- Job: a cross frame in the nose of a small drone's pod. It holds the front end of the equipment shelf and stops the battery from sliding forward.
- Datum: x forward, y from the centreline, z up from the belly line.
- Battery: 0.9 kg, 68 wide, centred, from z = 87 to 176. Its front face is at x = 143.
- Shelf: ends in a tongue 40 wide, from z = 84 to 87.
- Two side rails: end in tenons 3 thick and 8 high, at y = ±38, z = 95. Tongue and tenons all reach x = 146.5.
- Pod wall: about 115 wide inside here, with its lowest point near z = 72.
- Cover sill: comes down to z = 187. The turret's mounting ring starts at x = 158.
- A lead with its plug passes at y = −40, z = 120.
- Load: 140 N forward from the battery as the parachute opens.
- 100 a year.

The frame has to take 140 N from the battery's face and pass it into a thin curved wall. A flat plate bonded along its sides and foot does that, so I laser-cut it from 3 mm plywood. The outline follows the pod's inside section, and changes to it need no tool.

The aft face stands at x = 143.5, half a millimetre ahead of the battery. A window of 52 × 68 mm removes about 10 cm³ of wood, yet leaves a rim 8 mm wide at each side of the battery's face (7.5 beside the lead's slot), 16 below and 5 above. The pressure on that rim is below 0.1 MPa.

Mortises for the shelf's tongue and the two rails have 0.2 mm of play, so the chassis locates itself before the glue sets. A separate slot of 13 × 20 mm lets the lead pass beside the battery. The top is cut at z = 182, which leaves 5 mm under the cover's sill.

CAD program (FreeCAD, mm):

```python
"""Battery frame. Carries the shelf's front end, and stops the battery ahead.
Drawn flat: X here is the pod's y, Y is its z, and Z runs forward from the aft face at the pod's x = 143.5."""

import math
import FreeCAD as App
import Part
from FreeCAD import Vector

PASTE = 0.19
FAR = 700  # reach of a cut that goes right through
PLY = 3
POD_WALL = 1.2
POD_DRAFT = 3
SKID_T = 0.5  # thickness of the wear strip over the keel seam
NOSE_X = 166
STERN_X = -337
NOSE_ROW = (NOSE_X, 58, 81, 143, 208, 2, 2)
POD_ROWS = [
    (STERN_X, 2.2, 22, 110, 220, 3, 6),
    (-300, 20, 10, 110, 226, 3, 6),
    (-250, 37, 3, 110, 232, 3.4, 6),
    (-180, 51, SKID_T, 112, 234, 4.2, 6),
    (-100, 59, 2, 118, 236, 5, 6),
    (-40, 61, 9, 125, 237, 5, 6),
    (10, 61, 18, 130, 235, 4.6, 6),
    (60, 61, 32, 135, 230, 4, 4.5),
    (115, 60, 54, 140, 220, 2.9, 3),
    NOSE_ROW,
]
SHELF_Z = 84
BATTERY_FRAME_X = 143.5
MORTISE = 0.2  # play round the tenons of plywood pieces
RAIL_Y, RAIL_HIGH, RAIL_TENON, SHELF_TENON = 38, 16, 8, 40
TRUNK_Y, TRUNK_Z = -40, 120  # where the turret's trunk passes the battery


def even(rows, count):
    """Rows at even steps, with one more near each end, on curves that pass through the given ones without overshoot."""
    steps = [math.hypot(b[0] - a[0], max(abs(v - u) for u, v in zip(a[1:5], b[1:5]))) for a, b in zip(rows, rows[1:])]
    rates = [[(v - u) / h for u, v in zip(a, b)] for a, b, h in zip(rows, rows[1:], steps)]
    slopes = [rates[0], *([2 * p * q / (p + q) if p * q > 0 else 0 for p, q in zip(a, b)] for a, b in zip(rates, rates[1:])), rates[-1]]
    out = []
    for i in (0, 0.35, *range(1, count - 1), count - 1.35, count - 1):
        s, k = i * sum(steps) / (count - 1), 0
        while k < len(steps) - 1 and s > steps[k]:
            s, k = s - steps[k], k + 1
        t, h = s / steps[k], steps[k]
        out.append([(1 + 2 * t) * (1 - t) ** 2 * a + t * (1 - t) ** 2 * h * p + t * t * (3 - 2 * t) * b + t * t * (t - 1) * h * q
                    for a, b, p, q in zip(rows[k], rows[k + 1], slopes[k], slopes[k + 1])])
    return out


def half_outline(row, count=12):
    """Points on the left half of a row's section, from the keel to the crown."""
    x, half, bottom, mid, top, below, above = row
    quarters = []
    for high, power in ((bottom - mid, below), (top - mid, above)):
        fine = [(abs(math.cos(t)) ** (2 / power), math.sin(t) ** (2 / power)) for t in (k * math.pi / 400 for k in range(200))] + [(0, 1)]
        run = [0]
        for a, b in zip(fine, fine[1:]):
            run.append(run[-1] + math.dist(a, b))
        points, lean = [], math.copysign(half * math.tan(math.radians(POD_DRAFT)) * min(max(power - 2, 0), 1), high)
        for s in (run[-1] * k / count for k in range(count + 1)):
            i = min(sum(r <= s for r in run), len(run) - 1) - 1
            u, v = (a + (b - a) * (s - run[i]) / (run[i + 1] - run[i]) for a, b in zip(fine[i], fine[i + 1]))
            points.append(Vector(x, half * u, mid + (high - lean * u) * v))
        quarters.append(points)
    return quarters[0][:0:-1] + quarters[1]


def spline(points, start, end):
    """A cubic curve through the points at parameters 0, 1, 2..., with the given derivatives at its ends."""
    last = len(points) - 1
    slopes, shares = [start], [0]
    for a, b in zip(points, points[2:]):
        share = 1 / (4 - shares[-1])
        slopes.append(((b - a) * 3 - slopes[-1]) * share)
        shares.append(share)
    slopes.append(end)
    for i in range(last - 1, 0, -1):
        slopes[i] = slopes[i] - slopes[i + 1] * shares[i]
    thirds = [slope * (1 / 3) for slope in slopes]
    poles = [points[0], points[0] + thirds[0]]
    poles += [(points[i] - thirds[i]) * 2 - points[i - 1] - thirds[i - 1] for i in range(1, last)]
    poles += [points[-1] - thirds[-1], points[-1]]
    curve = Part.BSplineCurve()
    curve.buildFromPolesMultsKnots(poles, [4] + [1] * (last - 1) + [4], [float(k) for k in range(last + 1)], False, 3)
    return curve.toShape()


def lofted(rows, wall=0.0, count=24):
    """A smooth solid along X through the rows, or the room that lies a wall inside it."""
    rows = even(rows, count)
    grid = [half_outline(row) for row in rows]
    wires = []
    for i, line in enumerate(grid):
        points, last = [], len(line) - 1
        for k, p in enumerate(line):
            way = Vector(0, 1, 0) if k == 0 else Vector(0, -1, 0) if k == last else (line[k + 1] - line[k - 1]).normalize()
            inward = Vector(0, -way.z, way.y)
            run = grid[min(i + 1, len(grid) - 1)][k] - grid[max(i - 1, 0)][k]
            q = p + inward * (wall * min(math.hypot(1, run.dot(inward) / run.x), 3))
            points.append(Vector(q.x, max(q.y, p.y / 4), q.z))
        below, above = (math.tan(math.radians(POD_DRAFT)) * min(max(power - 2, 0), 1) for power in rows[i][5:])
        left = spline(points, Vector(0, 1, below) * points[1].y, Vector(0, -1, above) * points[-2].y)
        wires.append(Part.Wire([left, left.mirror(Vector(0, 0, 0), Vector(0, 1, 0))]))
    return Part.makeLoft(wires, True, False, False, 8)


def pod_room():
    return lofted(POD_ROWS, POD_WALL + PASTE)


def pod_section(plane):
    """The pod's inside outline on a plane, in that plane's coordinates."""
    sheet = Part.makePlane(2 * FAR, 2 * FAR, Vector(-FAR, -FAR, 0)).transformed(plane.toMatrix())
    return pod_room().common(sheet).Faces[0].transformed(plane.inverse().toMatrix())


def rail_mortises(shelf):
    return [(0, SHELF_Z + PLY / 2, shelf, PLY, 0), *((side * RAIL_Y, SHELF_Z + PLY + RAIL_HIGH / 2, PLY, RAIL_TENON, 0) for side in (-1, 1))]


x = BATTERY_FRAME_X + PLY
top = 182
windows = [(0, 137, 52, 68, 12), (TRUNK_Y, TRUNK_Z, 13, 20, 5), *rail_mortises(SHELF_TENON)]

# the pod's y, z and x become X, Y and Z
outline = pod_section(App.Placement(Vector(x, 0, 0), App.Rotation(Vector(1, 1, 1), 120)))
frame = outline.extrude(Vector(0, 0, PLY))
frame = frame.cut(Part.makeBox(200, 200, PLY + 2, Vector(-100, top, -1)))
for y, z, wide, high, radius in windows:
    if not radius:
        wide, high = wide + MORTISE, high + MORTISE
    window = Part.makeBox(wide, high, PLY + 2, Vector(y - wide / 2, z - high / 2, -1))
    if radius:
        window = window.makeFillet(radius, [e for e in window.Edges if e.BoundBox.ZLength > PLY])
    frame = frame.cut(window)

result = frame
Part.show(result)
```
